- Supplies the rotor field of a compact servo motor. Each rotor has three rows of eight, with poles alternating round the row.
- Seat: a flat 9.35 mm from the axis, between ribs 7.1 mm apart and 0.5 mm high. Each row's core is 25 mm long, and the cores are pressed together end to end.
- Outside: a 0.25 mm bandage, then the stator bore at 12.5 mm radius. At least 0.3 mm of air must remain.
- The field along the gap should come close to a sine.
- Peak torque: 4 Nm over 24 pieces, or 4/(24 × 0.0094) = 18 N sideways on each.
- Speed: 8,000 rpm.
- The rotor may reach 100 °C, and the stator's field opposes the magnets at peak current.
- 240,000 a year.

The stator bore leaves little height above the seat, so the field must come from a thin, strong magnet. Sintered NdFeB gives that. Grade N40SH keeps a reserve above the 100 °C expected. The blank is pressed, sintered, ground and nickel-plated against rust, then magnetised on the rotor.

- **Section:** flat below, 7 mm wide, 2.5 mm thick in the middle. With 0.05 mm of glue the crown lies at 11.9 mm radius, which leaves 12.5 − 11.9 − 0.25 = 0.35 mm of air.
- **Crown:** its 8 mm radius is tighter than the rotor's. The edges are 1.7 mm thick, and the distance to the stator grows from 0.6 to about 0.87 mm. The field fades towards the edges, closer to a sine.
- **Length:** 24.6 mm on a 25 mm core, so the cores meet and the brittle magnets are not squeezed.
- **Bond:** at 8,000 rpm 2.9 g pulls outward with 0.0029 × 0.0105 × 838² = 21 N, or 0.12 MPa on the glued face.

The model, in OpenSCAD:

```openscad
// Magnet. Crowned, for a sine-shaped field; grade N40SH, for 150 C; north and south outward by turns.

$fn = 192;

STACK = 75;
ROWS = 3;
ROW = STACK / ROWS;
MAGNET_W = 7;
MAGNET_T = 2.5;
MAGNET_CROWN = 8;
MAGNET_PLAY = 0.4;
stock = 0;

linear_extrude(height = ROW - MAGNET_PLAY)
    intersection() {
        translate([MAGNET_T - MAGNET_CROWN, 0])
            circle(r = MAGNET_CROWN + stock);
        translate([-stock, -MAGNET_W / 2 - stock])
            square([MAGNET_CROWN, MAGNET_W + 2 * stock]);
    }
```
